A battery pack 100 mm wide, 86 mm high and 250 mm long must stay put in a moving robot, yet slide out lengthwise for a change. It rests on a thin steel floor. Your part keeps it from shifting sideways or jumping up.

Take the origin on that floor, under the pack's middle. Four M5 threads lie below it at x ±65, y ±45, the pack sliding along y, and the screws are driven from above. The floor offers a seat out to x ±73 and y ±58. Chassis posts stand beyond x ±90, and a deck lies 121 mm up. The pack weighs 4.2 kg; allow an upward jolt of twice its weight when the robot crosses a lift sill. It is indoors, with some damp. 300 a year.

The pack has to be held on three sides and left free along its length, which is a hat section: two feet, two walls and a top, from one strip of 1.5 mm sheet steel. It is laser cut, bent feet first and zinc plated.

Inside it measures 101 x 86.5 mm, so the pack has 0.5 mm at each side and above. That lets it slide without rattling far. The feet run out to x ±73 to cover the screws, whose heads stand clear of the walls at x ±52, so a key reaches them from above. At 116 mm long it spans the 90 mm screw pitch with 13 mm of edge.

A jolt of 2 x 4.2 x 9.81 = 82 N spread over the top gives 82 x 101 / 8 = 1,035 N mm. On a section of 116 x 1.5² / 6 = 43 mm³ that is 24 MPa.

The part in build123d (millimetres):

```python
"""Battery lid."""

from build123d import *

CLEAR = {3: 3.4, 4: 4.5, 5: 5.5, 6: 6.6, 8: 9}  # ISO 273 medium
BATTERY = (100, 250, 86)
BATTERY_Y = 45
BOX_T = 1.5
BATTERY_SCREWS = [(x, BATTERY_Y + y) for x in (-65, 65) for y in (-45, 45)]


def inset(points, by):
    """A polyline moved to its left by so much."""
    ways = [(Vector(b) - Vector(a)).normalized() for a, b in zip(points, points[1:])]
    lefts = [Vector(-w.Y, w.X) for w in ways]
    return [tuple(Vector(p) + (a + b) * (by / (1 + a.dot(b))))[:2] for p, a, b in zip(points, [lefts[0], *lefts], [*lefts, lefts[-1]])]


def folded(points, thickness, width):
    """A strip along X, bent to a line in YZ. The metal lies to the left of the line; inside radii are one thickness."""
    other = inset(points, thickness)
    with BuildPart() as strip:
        with BuildSketch(Plane.YZ) as profile:
            Polygon(*points, *other[::-1], align=None)
            for before, corner, after, facing in zip(points, points[1:], points[2:], other[1:]):
                left = (Vector(corner) - Vector(before)).cross(Vector(after) - Vector(corner)).Z > 0
                fillet(profile.vertices().sort_by_distance(corner)[0], thickness * (2 if left else 1))
                fillet(profile.vertices().sort_by_distance(facing)[0], thickness * (1 if left else 2))
        extrude(amount=width / 2, both=True)
    return strip.part


BOX_HALF, LID_W, BOX_PLAY = BATTERY_SCREWS[-1][0] + 8, 116, 0.5
BOX_SCREWS = [(x, y - BATTERY_Y) for x, y in BATTERY_SCREWS]

half, height = BATTERY[0] / 2 + BOX_PLAY, BATTERY[2] + BOX_PLAY
with BuildPart() as lid:
    add(folded([(-BOX_HALF, 0), (-half, 0), (-half, height), (half, height), (half, 0), (BOX_HALF, 0)], BOX_T, LID_W).rotate(Axis.Z, 90))
    with Locations(*BOX_SCREWS):
        Hole(CLEAR[5] / 2)

result = lid.part
```
